Wires, screwdriver and light pass through this supply's front cover. Datum: middle of its seam with the body; X right, Y up, Z forward, in mm.

- Body rim: 40 x 90 outside, 37.8 x 87.8 inside, ledges at right, Y ±17 and ±37. Side windows 4 wide at Y ±24.5, Z -8.5 to -5.5.
- Terminal screws for a 3.5 blade: six at Y 38.3, 5 apart; three at Y -38.3, 7.5 apart. Wires enter from the ends at Z 5.8.
- Terminal housings reach Y ±42.5 and Z 15.5, with a 1.2 bevel along that edge
- Front boards at Z 0 to 1.6, inner edges at Y 1.5 and -7.5; wires push them inward
- Main board edge: X -14.4 to -12.8, Z 0
- Lamp, 3 across, at (-8, 20.3), tip Z 19.2; trimmer spindle, 5 across, at (-9, 8.2), tip Z 16.6, turned through the cover
- Label 31.4 x 66.6 x 0.2, centred
- 100 N forward pull; keep out 12 mm fingers
- 200,000 a year

Four hooks snap into the body's windows, so the cover needs no screws. It is injection moulded in PC-ABS V0, with slides for the wire ports and hooks.

At 100 N each hook carries 25 N on about 3.6 x 0.5 mm, or 14 MPa. To pass the rim it bends in 0.55 mm, about 6 mm from its root. On an arm 1 mm thick that strains the plastic by 1.5 x 1 x 0.55 / 6² = 2.3%. The locating lip is left out beside the arms, so they bend freely.

Each wire port narrows from 3.8 x 4.4 mm to 2.9 mm square and leads the wire to its terminal. The screw holes are 4.2 mm, enough for the 3.5 mm blade and far too small for the finger.

Two cross walls stand against the inner edges of the front boards and take the push of the wires. The label lies in a recess 0.2 mm deep, flush with the front, where its edges are hard to lift.

The model, in FreeCAD:

```python
"""Cap."""

import math

import FreeCAD as App
import Part
from FreeCAD import Vector

WIDTH = 40
HEIGHT = 90
CAP_DEPTH = 20
CORNER = 1.2
WALL, DRAFT, PLAY, RIB, LAND = 2, 0.55, 0.2, 1.5, 0.6
WINDOW_W, WINDOW_H, WINDOW_Y, WINDOW_BACK = 4, 3, 24.5, 5.5
REBATE_WALL, LIP_T, LIP_H, ARM_W, BARB = 1.1, 1, 2.5, 10, 0.7
CAP_WALL, HOOK_Z = REBATE_WALL + PLAY + LIP_T, -WINDOW_BACK - PLAY
CROWN, BEVEL_IN, BEVEL_BACK, BEVEL_R = 2.7, 1.3, 4.5, 1.8
CROWN_R = ((HEIGHT / 2) ** 2 + CROWN**2) / (2 * CROWN)
LABEL_W, LABEL_H, LABEL_R, LABEL_T = 31.4, 66.6, 3.5, 0.2
LED_AT = (-8, 20.3)
LED_D = 3
TRIMMER_AT, TRIMMER_HOLE = (-9, 8.2), 4
SCREW_Y, SCREW_HOLE, PORT_W, PORT_H, PORT_THROAT, PORT_Z = 38.3, 4.2, 3.8, 4.4, 2.8, 5.8
OUT_POLES, OUT_PITCH, IN_POLES, IN_PITCH = 6, 5, 3, 7.5
LEDGE_YS = (-37, -17, 17, 37)
LEDGE_X = 16
FORK_LEAD = 1
SLIT = 1.2
PCB = 1.6
PCB_PLAY = 0.3
MAIN_X = -14.4
INPUT_TOP = -7.5
OUTPUT_LOW = 1.5

X, Y, Z = Vector(1, 0, 0), Vector(0, 1, 0), Vector(0, 0, 1)


def polygon(points):
    """A closed wire through the points."""
    return Part.makePolygon(points + points[:1])


def rounded(width, height, radius, z=0):
    """The wire of a rectangle with round corners, at height z."""
    x, y = width / 2 - radius, height / 2 - radius
    centres = ((x, y), (-x, y), (-x, -y), (x, -y))
    arcs = [Part.makeCircle(radius, Vector(cx, cy, z), Z, 90 * k, 90 * k + 90) for k, (cx, cy) in enumerate(centres)]
    edges = []
    for arc, following in zip(arcs, arcs[1:] + arcs[:1]):
        edges += [arc, Part.makeLine(arc.Vertexes[-1].Point, following.Vertexes[0].Point)]
    return Part.Wire(edges)


def inset(height):
    """How far a mould's draft leads inwards over this height."""
    return height * math.tan(math.radians(DRAFT))


def drafted_block(width, height, depth):
    """A block with round corners, drawn up from z = 0 with a mould's draft."""
    d = inset(depth)
    return Part.makeLoft([rounded(width, height, CORNER), rounded(width - 2 * d, height - 2 * d, CORNER - d, depth)], True, True)


def drafted(x, y, width, length, top, height):
    """A rectangle about (x, y), drawn down from the top with a mould's draft."""
    w, h, d = width / 2, length / 2, inset(height)
    wedge = Part.makeWedge(-w, 0, -h, d - h, d - w, w, height, h, h - d, w - d)
    wedge.Placement = App.Placement(Vector(x, y, top), App.Rotation(X, -90))
    return wedge


def row(count, pitch):
    return [(k - (count - 1) / 2) * pitch for k in range(count)]


CROWN_AXIS = Vector(0, 0, CAP_DEPTH - CROWN_R)


def crowned(under):
    """All that lies this far, or further, under the crown of the cap."""
    cylinder = Part.makeCylinder(CROWN_R - under, 2 * WIDTH)
    # turned so that the seam lies at the bottom, away from the crown
    cylinder.Placement = App.Placement(CROWN_AXIS - X * WIDTH, App.Rotation(Y, 90))
    return cylinder


def label_field(margin):
    outline = rounded(LABEL_W + 2 * margin, LABEL_H + 2 * margin, LABEL_R + margin)
    return Part.Face(outline).extrude(Z * (CAP_DEPTH + 1)).cut(crowned(LABEL_T))


def top_edges(shape):
    """The edges of the highest face."""
    return max(shape.Faces, key=lambda f: f.CenterOfMass.z).Edges


def cap_room():
    room = drafted_block(WIDTH - 2 * CAP_WALL, HEIGHT - 2 * CAP_WALL, CAP_DEPTH).common(crowned(WALL))
    return room.makeFillet(0.9, top_edges(room))


def port():
    """A wire's funnel through the cap's upper end."""
    sections = []
    for depth, (w, h) in ((0, (PORT_W, PORT_H)), (CAP_WALL + PLAY, (PORT_THROAT, PORT_THROAT))):
        corners = ((-w, -h), (w, -h), (w, h), (-w, h))
        sections.append(polygon([Vector(x / 2, HEIGHT / 2 - depth, PORT_Z + z / 2) for x, z in corners]))
    return Part.makeLoft(sections, True, True)


def hole(x, y, radius):
    """A drill through the whole cap."""
    return Part.makeCylinder(radius, 3 * CAP_DEPTH, Vector(x, y, -CAP_DEPTH))


lip_x, lip_y, tip = WIDTH / 2 - REBATE_WALL - PLAY, HEIGHT / 2 - REBATE_WALL - PLAY, WINDOW_BACK + WINDOW_H - PLAY
spread, fork, funnel = BEVEL_IN * CAP_DEPTH / BEVEL_BACK, (PCB + PCB_PLAY) / 2, port()

# the front with its side bevels, swung about the crown's axis
edge = WIDTH / 2 - BEVEL_IN
front = Part.Face(polygon([
    Vector(-edge - 2 * spread, 0, -CAP_DEPTH),
    Vector(edge + 2 * spread, 0, -CAP_DEPTH),
    Vector(edge, 0, CAP_DEPTH),
    Vector(-edge, 0, CAP_DEPTH),
]))
cap = front.revolve(CROWN_AXIS, X, 20).rotated(CROWN_AXIS, X, -10)

# end bevels
edge, level = HEIGHT / 2 - BEVEL_IN, CAP_DEPTH - CROWN
ends = Part.Face(polygon([
    Vector(-WIDTH, -edge - spread, level - CAP_DEPTH),
    Vector(-WIDTH, edge + spread, level - CAP_DEPTH),
    Vector(-WIDTH, edge - spread, level + CAP_DEPTH),
    Vector(-WIDTH, spread - edge, level + CAP_DEPTH),
]))
cap = cap.common(ends.extrude(X * (2 * WIDTH)))
corners = [e for e in cap.Edges if min(abs(e.CenterOfMass.x), abs(e.CenterOfMass.y)) > 1]
cap = cap.makeFillet(BEVEL_R + 0.2, corners)
cap = cap.makeFillet(BEVEL_R, top_edges(cap))
cap = cap.common(drafted_block(WIDTH, HEIGHT, CAP_DEPTH + 1))
cap = cap.cut(cap_room()).cut(label_field(PLAY))

# lip, parted at hooks and ledges
lip = Part.Face(rounded(2 * lip_x, 2 * lip_y, CORNER)).extrude(Z * -LIP_H)
lip = lip.cut(Part.Face(rounded(WIDTH - 2 * CAP_WALL, HEIGHT - 2 * CAP_WALL, CORNER)).extrude(Z * -LIP_H))
for low, high in (LEDGE_YS[:2], LEDGE_YS[2:]):
    lip = lip.cut(Part.makeBox(2 * WIDTH, high - low + 2 * SLIT, LIP_H, Vector(-WIDTH, low - SLIT, -LIP_H)))
added = list(lip.Solids)

for y in (-WINDOW_Y, WINDOW_Y):
    for s in (1, -1):
        added.append(drafted(s * (lip_x - LIP_T / 2), y, LIP_T, ARM_W, 0, tip))
    # hooks
    start = y - (WINDOW_W / 2 - PLAY)
    hook = Part.Face(polygon([
        Vector(lip_x - PLAY, start, -tip),
        Vector(lip_x + BARB, start, HOOK_Z - LAND),
        Vector(lip_x + BARB, start, HOOK_Z),
        Vector(lip_x - PLAY, start, HOOK_Z),
    ])).extrude(Y * (WINDOW_W - 2 * PLAY))
    added += [hook, hook.mirror(Vector(0, 0, 0), X)]

# ribs: they keep the front boards from coming forward
rib_end = WIDTH / 2 - WALL
for y in LEDGE_YS[1:3]:
    for s in (1, -1):
        added.append(drafted(s * (LEDGE_X + rib_end) / 2, y, rib_end - LEDGE_X, RIB, CAP_DEPTH - WALL, CAP_DEPTH - WALL - PCB - PCB_PLAY))

# walls: they take the wires' push on the front boards
for y in (INPUT_TOP + RIB / 2, OUTPUT_LOW - RIB / 2):
    added.append(drafted(0, y, WIDTH - 2 * WALL, RIB, CAP_DEPTH - WALL + PLAY, CAP_DEPTH - WALL + PLAY + LIP_H))
cap = cap.multiFuse(added).removeSplitter()

# and fork over the main board's front edge
fork_x = MAIN_X + PCB / 2
slot = Part.Face(polygon([
    Vector(fork_x + x, LEDGE_YS[1], z)
    for x, z in (
        (-fork - FORK_LEAD, -LIP_H),
        (fork + FORK_LEAD, -LIP_H),
        (fork, FORK_LEAD - LIP_H),
        (fork, PLAY),
        (-fork, PLAY),
        (-fork, FORK_LEAD - LIP_H),
    )
])).extrude(Y * (LEDGE_YS[2] - LEDGE_YS[1]))

openings = [slot]
for s, poles in ((1, row(OUT_POLES, OUT_PITCH)), (-1, row(IN_POLES, IN_PITCH))):
    for x in poles:
        openings.append(hole(x, s * SCREW_Y, SCREW_HOLE / 2))
        openings.append(funnel.rotated(Vector(0, 0, 0), Z, 90 - 90 * s).translated(X * x))
openings.append(hole(*LED_AT, LED_D / 2 + PLAY))
openings.append(hole(*TRIMMER_AT, TRIMMER_HOLE / 2))

result = cap.cut(openings)
Part.show(result)
```
